A free-standing robotic hand needs ballast low in its pedestal. This piece is the upper half of that ballast, and the hand's wrist post stands on it. Measure from the centre of its top face, X along the longer axis.

- The post has a spigot of 11.98 mm, 14 mm long, at the centre, and a 26 mm flange that must sit flat on top.
- A 3 mm pin, 10 mm behind the centre, reaches 4.2 mm down and stops the post turning.
- The pedestal's deck lies on the same face. Two M3 screws at X ±19 enter 5.5 mm.
- A base plate lies 15 mm below the top face; a screw from there pulls the post down.
- The oval cavity is 53.6 x 33.9 mm at the top face and widens downward.
- At least 130 g.
- It passes on 5.9 N m from a push on a fingertip.
- Indoors; 20 a year.

The brief wants mass in a small oval, so steel is the natural choice: S235 plate, laser-cut, then drilled, reamed and tapped in a jig, and zinc-plated.

The oval is 52.6 x 32.8 mm, which leaves about 0.5 mm all round at the tightest level. At 15 mm thick it fills the height and weighs about 145 g after drilling.

The 12 mm bore goes right through. The spigot is 14 mm long, so 1 mm stays free below it and the screw pulls the flange hard onto the face. A 0.5 mm countersink leads the spigot in.

The pin's hole is 3.03 mm wide and 6 mm deep, so the pin can't bottom. The M3 holes are drilled 9 mm deep, which leaves room for the tap beyond the 5.5 mm of screw. All holes but the bore are blind and open upward, so one jig set-up reaches them.

The part in build123d (millimetres):

```python
"""Base weight. The origin is the centre of the bottom face: the brief's top face lies at Z 15, and behind is +Y."""

import math
from build123d import *

REAM_OVER = 0.03
WEIGHT = (26.3, 16.4)
WEIGHT_T = 15
DECK_SCREW_X = 19
M3_DRILL = 9
SPIGOT = 12
LEAD_IN = 0.5
CLOCK_PIN = 3
CLOCK_R = 10
CLOCK_DRILL = 6


def rod(d, start, way, length):
    return Solid.make_cylinder(d / 2, length, Plane(start, z_dir=way))


def blind(d, start, way, depth, drill=None):
    """A drilled hole with the drill's point."""
    r = (drill or d) / 2
    return rod(d, start, way, depth) + Solid.make_cone(r, 0, r * math.tan(math.radians(31)), Plane(Vector(start) + Vector(way) * depth, z_dir=way))


with BuildPart() as weight:
    with BuildSketch():
        Ellipse(*WEIGHT)
    extrude(amount=WEIGHT_T)
    with Locations((0, 0, WEIGHT_T)):
        CounterSinkHole(SPIGOT / 2, SPIGOT / 2 + LEAD_IN, counter_sink_angle=90)
    add(blind(CLOCK_PIN + REAM_OVER, (0, CLOCK_R, WEIGHT_T), (0, 0, -1), CLOCK_DRILL), mode=Mode.SUBTRACT)
    for side in (1, -1):
        add(blind(3, (side * DECK_SCREW_X, 0, WEIGHT_T), (0, 0, -1), M3_DRILL, 2.5), mode=Mode.SUBTRACT)

result = weight.part
```
